This is the rear wall of a robot's shoulder joint. It carries one bearing of the axis that lifts the arm sideways, and that axis's motor. Positions are (outward, up) from the axis, in mm.

1. Bearing: 10 x 19 x 5 with a 21 mm flange; load up to 750 N.
2. Motor: at (-21.5, 34.3), with a 22 mm pilot and four M3 on a 28 mm circle.
3. A bridge over the motor's pinion: two M3 screws, 20 mm each side of the motor's axis, square to the line between the two axes.
4. Support: the edge of a 6 mm plate, centred at -39 outward. It has M3 threads at 16 up and down, and 3 mm pins at 9 up and down, whose distance may vary by 0.1.
5. The arm's wheel has a 5 mm pin at radius 20, straight up when the arm hangs. It moves inward over 70 degrees and must be stopped 1 degree past each end.
6. Cover: leaves 30 outward and 65 up. It is open inward, with its edge at 43; the shoulder's fixed boss stands at 52.

20 a year, for left and right arms.

One flat piece keeps the bearing and the motor at the 40.5 mm distance that their gears need. I choose 5 mm aluminium 6061-T6, laser-cut, then drilled and reamed. Every hole goes straight through, so the same plate turned over serves the other arm.

The outline is a taut line round the bearing, motor, bridge screws and support. It reaches 54 mm up and 18 outward, well inside the cover. Inward it reaches 43.4, which is 0.4 past the cover's open edge but 8.6 short of the boss.

A curved slot, 6 mm wide for the 5 mm pin, is the end stop. It runs from above the axis inward and is cut short by the 1 mm of play, so the arm stops at -1 and 71 degrees. It leaves a web of 7.5 mm to the bearing's seat, and at its narrowest 2.3 mm to one of the motor's screw holes.

The first locating pin gets a reamed hole of 3.02 mm. The second gets a milled slot 4 mm long that points at the first. It takes up the varying distance, yet still keeps the plate from turning.

The model, in FreeCAD:

```python
"""Rear cheek."""

import math

import FreeCAD as App
import Part
from FreeCAD import Vector

CLEARANCE = {2: 2.4, 2.5: 2.9, 3: 3.4, 4: 4.5, 5: 5.5, 6: 6.6, 8: 9}
SLIP = 0.02  # how much wider than its pin a locating hole or slot is
RING_PRESS, SEAT_LEAD_IN = 0.005, 0.3  # bearings sit on k5 journals; the thin ones, with C3 play, in K7 seats
HINGE_BEARING = {"bore": 10, "outside": 19, "width": 5, "flange": 21, "flange_t": 1}  # F6800
ROLL_MOTOR = {"pilot": 22, "circle": 28, "screws": 4, "thread": 3}  # with spring brake
PILOT_PLAY = 0.2
STOP_PLAY = 1
ROLL_GEAR_STOP = {"d": 5, "r": 20, "overrun": 1}  # a dowel in the wheel's back, on its +x side; it runs in a slot of the plate behind
SHOULDER_PINION = {"module": 1, "teeth": 18}
ROLL_GEAR = {"module": 1, "teeth": 63, "stop": ROLL_GEAR_STOP}  # its stop keeps the arm off the robot's body and off the motor
ROLL_STOP = -90  # the stop pin's place with the arm hanging; the slot is drawn below the axis and then mirrored to above it
BRIDGE_SPAN = 40
BRIDGE_END = 5


def centres(wheel, pinion):
    return wheel["module"] * (wheel["teeth"] + pinion["teeth"]) / 2


DECK_T = 6
PLATE_T = 5
RANGES = ((-30, 120), (0, 70), (-60, 60), (0, 110), (-90, 90), (-45, 45))
YOKE_X = -42
YOKE_Z = (-24, 21)
YOKE_BOLTS = 32
YOKE_DOWELS = 18
DOWEL = (3, 12)
DOWEL_SLOT = 4  # a side plate takes its first dowel in a reamed hole, and its second in a slot so long
ROLL_MOTOR_ANGLE = 32  # inward of the upright, which leaves the arm room to turn up into the cover
CHEEK_END = 18


def sin(degrees):
    return math.sin(math.radians(degrees))


def cos(degrees):
    return math.cos(math.radians(degrees))


def polar(r, degrees):
    return r * cos(degrees), r * sin(degrees)


def circle_of(d, count, start=0, centre=(0, 0)):
    return [(centre[0] + d / 2 * cos(start + 360 * k / count), centre[1] + d / 2 * sin(start + 360 * k / count)) for k in range(count)]


def grid(w, h, centre=(0, 0)):
    """The corners of a rectangle, or the ends of a line if one size is 0."""
    return sorted({(centre[0] + i * w / 2, centre[1] + j * h / 2) for i in (-1, 1) for j in (-1, 1)})


def through(t, points, d, kind="clear"):
    """Holes through a plate whose middle is z = 0."""
    return [(Vector(x, y, t / 2), Vector(0, 0, -1), d, t, kind) for x, y in points]


def for_screws(t, points, size):
    return through(t, points, CLEARANCE[size])


def drills(holes):
    """What these holes take out of a piece."""
    out = []
    for at, along, d, depth, kind in holes:
        out.append(Part.makeCylinder(d / 2, depth + 2, at - along, along))
        if kind == "seat":
            r = d / 2 + SEAT_LEAD_IN
            for mouth, inward in ((at, along), (at + along * depth, along * -1)):
                out.append(Part.makeCone(r + 1, r - 1, 2, mouth - inward, inward))
    return out


def seat_d(race):
    return race["outside"] - RING_PRESS


def bearing_seat(t, race, centre=(0, 0)):
    return through(t, [centre], seat_d(race), "seat")


def motor_bolts(motor, centre=(0, 0)):
    return circle_of(motor["circle"], motor["screws"], 45 if motor["screws"] == 4 else 0, centre)


def motor_seat(t, motor, centre=(0, 0)):
    return through(t, [centre], motor["pilot"] + PILOT_PLAY) + for_screws(t, motor_bolts(motor, centre), motor["thread"])


def line(a, b):
    return Part.LineSegment(a, b).toShape()


def arc(a, middle, b):
    return Part.Arc(a, middle, b).toShape()


def belt_round(circles):
    """The face inside a taut line round circles (x, y, r), given anticlockwise."""
    runs = []
    for (x0, y0, r0), (x1, y1, r1) in zip(circles, circles[1:] + circles[:1]):
        normal = math.degrees(math.atan2(y1 - y0, x1 - x0) - math.acos((r0 - r1) / math.hypot(x1 - x0, y1 - y0)))
        runs.append((Vector(x0, y0, 0) + Vector(*polar(r0, normal)), Vector(x1, y1, 0) + Vector(*polar(r1, normal)), normal))
    edges = []
    for (a, b, n0), (c, _, n1), (x, y, r) in zip(runs, runs[1:] + runs[:1], circles[1:] + circles[:1]):
        edges.append(line(a, b))
        if (c - b).Length > 1e-3:
            edges.append(arc(b, Vector(x, y, 0) + Vector(*polar(r, n0 + (n1 - n0) % 360 / 2)), c))
    return Part.Face(Part.Wire(edges))


def stop_slot(gear, k, start=0):
    """The slot in which the stop pin of arm axis k runs; start is where the pin stands with the arm hanging."""
    (low, high), pin = RANGES[k], gear["stop"]
    shorter = math.degrees(STOP_PLAY / 2 / pin["r"])
    first = start - high - pin["overrun"] + shorter
    last = start - low + pin["overrun"] - shorter
    middle = (first + last) / 2
    r = (pin["d"] + STOP_PLAY) / 2
    inner, outer = pin["r"] - r, pin["r"] + r

    def at(radius, angle):
        return Vector(*polar(radius, angle))

    return Part.Wire([
        arc(at(outer, first), at(outer, middle), at(outer, last)),
        arc(at(outer, last), at(pin["r"], last) + at(r, last + 90), at(inner, last)),
        arc(at(inner, last), at(inner, middle), at(inner, first)),
        arc(at(inner, first), at(pin["r"], first) + at(r, first - 90), at(outer, first)),
    ])


def bridge_bolts(motor_at, wheel_at=(0, 0)):
    """They lie across the line from the wheel to its pinion."""
    return circle_of(BRIDGE_SPAN, 2, 90 + math.degrees(math.atan2(motor_at[1] - wheel_at[1], motor_at[0] - wheel_at[0])), motor_at)


def dowel_hole(t, dowels):
    return through(t, dowels[:1], DOWEL[0] + SLIP, "ream")


def dowel_slot(dowels):
    """It points at the first dowel, so that the second only keeps the plate from turning."""
    (x0, y0), (x1, y1) = dowels
    angle = math.degrees(math.atan2(y1 - y0, x1 - x0))
    r = (DOWEL[0] + SLIP) / 2
    centre = Vector(x1, y1, 0)
    tip = Vector(*polar(DOWEL_SLOT / 2, angle))
    end = Vector(*polar(DOWEL_SLOT / 2 - r, angle))
    side = Vector(*polar(r, angle + 90))
    return Part.Wire([
        line(centre - end - side, centre + end - side),
        arc(centre + end - side, centre + tip, centre + end + side),
        line(centre + end + side, centre - end + side),
        arc(centre - end + side, centre - tip, centre - end - side),
    ])


YOKE_BOLTS_Z = (-YOKE_BOLTS / 2, YOKE_BOLTS / 2)
ROLL_MOTOR_AT = polar(centres(ROLL_GEAR, SHOULDER_PINION), 90 + ROLL_MOTOR_ANGLE)
CHEEK_BOLTS = [(YOKE_X + DECK_T / 2, z) for z in YOKE_BOLTS_Z]
CHEEK_DOWELS = grid(0, YOKE_DOWELS, (YOKE_X + DECK_T / 2, 0))
CHEEK_HOLES = bearing_seat(PLATE_T, HINGE_BEARING) + for_screws(PLATE_T, CHEEK_BOLTS, 3) + dowel_hole(PLATE_T, CHEEK_DOWELS)
ROLL_BRIDGE_BOLTS = bridge_bolts(ROLL_MOTOR_AT)
REAR_CHEEK_HOLES = CHEEK_HOLES + motor_seat(PLATE_T, ROLL_MOTOR, ROLL_MOTOR_AT) + through(PLATE_T, ROLL_BRIDGE_BOLTS, 3, "tap")
outline = belt_round([(YOKE_X + 1, YOKE_Z[0] + 1, 1), (0, 0, CHEEK_END), (*ROLL_BRIDGE_BOLTS[1], BRIDGE_END), (*ROLL_MOTOR_AT, 20),
                      (*ROLL_BRIDGE_BOLTS[0], BRIDGE_END)])
t = PLATE_T
holes = REAR_CHEEK_HOLES
windows = [stop_slot(ROLL_GEAR, 1, start=ROLL_STOP).mirror(Vector(0, 0, 0), Vector(0, 1, 0)), dowel_slot(CHEEK_DOWELS)]

flat = outline.translated(Vector(0, 0, -t / 2)).extrude(Vector(0, 0, t))
for window in windows:
    flat = flat.cut(Part.Face(window).translated(Vector(0, 0, -t)).extrude(Vector(0, 0, 2 * t)))
for drill in drills(holes):
    flat = flat.cut(drill)

result = flat
Part.show(result)
```
